Four lamps in a row at 8.5 mm pitch must show through the domed cover of a leg-worn sensor, and this piece passes their light while keeping sweat and splashes out. The cover's inner face lies 2 mm under its dome, with a round-ended slot of 36.4 × 4 mm that narrows outward by 1° a side; a coloured strip round the slot stands 0.3 mm above the dome. Inside the cover, a frame with the same centre leaves 40.6 × 8.1 mm free. Clothes rub over it, and 2,000 are made a year.

The piece has to be clear enough for the lamps, tough, and tight in its slot. Smoked polycarbonate, injection moulded, does this and hides the lamps when they are off.

The lens is 36 × 3.6 mm, which leaves 0.2 mm a side in the slot. It ends flush with the dome, so the strip around it stands 0.3 mm higher and takes the rubbing. Its sides have 1° of draft, matching the slot, and it goes in from inside.

There a flange, 1.4 mm wide and 1 mm thick, bears on the cover's inner face through a 0.05 mm bond line. It gives the glue a continuous band round the slot, out of sight, and cannot pass outward. At about 38.8 × 6.4 mm it clears the frame. Both faces follow the dome, so the bond line stays even.

The model, in CadQuery:

```python
"""Window, where it sits in the pod: z = 0 is the leg pad's face on the skin, z points outward, and the slot's centre is at WINDOW_AT, turned by WINDOW_TURN degrees."""

import math
import cadquery as cq

WALL = 2
CORE_DRAFT = 1  # degrees a side, on lens and flange
CROWN = [(-122, -43, 0.4, 9.4), (-102, -38.5, -0.6, 11.4), (-84, -33.5, -1.1, 13.2), (-66, -28.5, -2.1, 14.8), (-46, -29.8, -2.6, 16), (-24, -34, -2.6, 16.6),
         (0, -34.4, -2.4, 16.7), (25, -31, -0.6, 16.2), (50, -25.5, 3.9, 15), (75, -19, 6.9, 13.1), (100, -14, 5.9, 10), (124, -11, 1.9, 5.8)]
CROWN_ROLL = [(-2, 0), (7, 0.98), (26, 1.17), (80, 0.87)]  # control points of its section: from the left edge, share of the rise
GLUE = 0.05  # bond line
WINDOW_AT, WINDOW_TURN = (8.8, 65.4), -3
WINDOW_L, WINDOW_W = 36, 3.6
FLANGE_W, FLANGE_T = 1.5, 1  # the lens's draft leaves 1.4 of that width
PAD_T = 2  # leg pad, from z = 0
PLATE_T = 2.2  # back plate over the pad
BASE_Z = PAD_T + PLATE_T
TONGUE_H = 4.5
TONGUE_Z = BASE_Z + TONGUE_H
CORD_FITTED = 1
LEDGE_Z = TONGUE_Z + CORD_FITTED  # the heights in CROWN count from here
UNDER_ROOF, OVER_ROOF = LEDGE_Z + 5, LEDGE_Z + 19


def slope(degrees):
    return math.tan(math.radians(degrees))


def crown(depth=0.0):
    """The top surface, or one that lies depth under it."""
    if not depth:
        sections = [
            cq.Edge.makeBezier([cq.Vector(x + a, y, LEDGE_Z + low + (high - low) * share) for a, share in CROWN_ROLL])
            for y, x, low, high in CROWN
        ]
        loft = cq.Solid.makeLoft([cq.Wire.assembleEdges([section]) for section in sections])
        return cq.Workplane(obj=loft).faces("%BSPLINE").val()
    top = crown()
    u0, u1, v0, v1 = top._uvBounds()

    def normal_and_point(u, v):
        return top.normalAt(u0 + (u1 - u0) * u, v0 + (v1 - v0) * v)

    down = math.copysign(1, normal_and_point(0.5, 0.5)[0].z) * depth
    rows = []
    for j in range(25):
        row = []
        for i in range(11):
            normal, point = normal_and_point(i / 10, j / 24)
            row.append(point - normal * down)
        rows.append(row)
    return cq.Face.makeSplineApprox(rows, tol=0.01)


def under_crown(depth=0.0):
    return cq.Workplane(obj=cq.Solid.extrudeLinear(crown(depth), cq.Vector(0, 0, -40)))


def oval(length, width, z0, z1, draft=CORE_DRAFT):
    """A round-ended prism along the window's length, drafted from z0 toward z1."""
    return (
        cq.Workplane("XY", origin=(*WINDOW_AT, z0))
        .slot2D(length, width, 90 + WINDOW_TURN)
        .extrude(z1 - z0, taper=draft)
    )


def window_prism(grow):
    """The window's outline as a prism through the crown, narrower toward the top."""
    more = 2 * (grow + 7 * slope(CORE_DRAFT))
    return oval(WINDOW_L + more, WINDOW_W + more, UNDER_ROOF, OVER_ROOF)


def window_blank():
    """Lens and flange, before their inner face is cut."""
    lens = window_prism(0).intersect(under_crown())
    flange = oval(WINDOW_L + 2 * FLANGE_W, WINDOW_W + 2 * FLANGE_W, UNDER_ROOF, OVER_ROOF)
    return flange.intersect(under_crown(WALL + GLUE)).union(lens)


result = window_blank().cut(under_crown(WALL + GLUE + FLANGE_T))
```
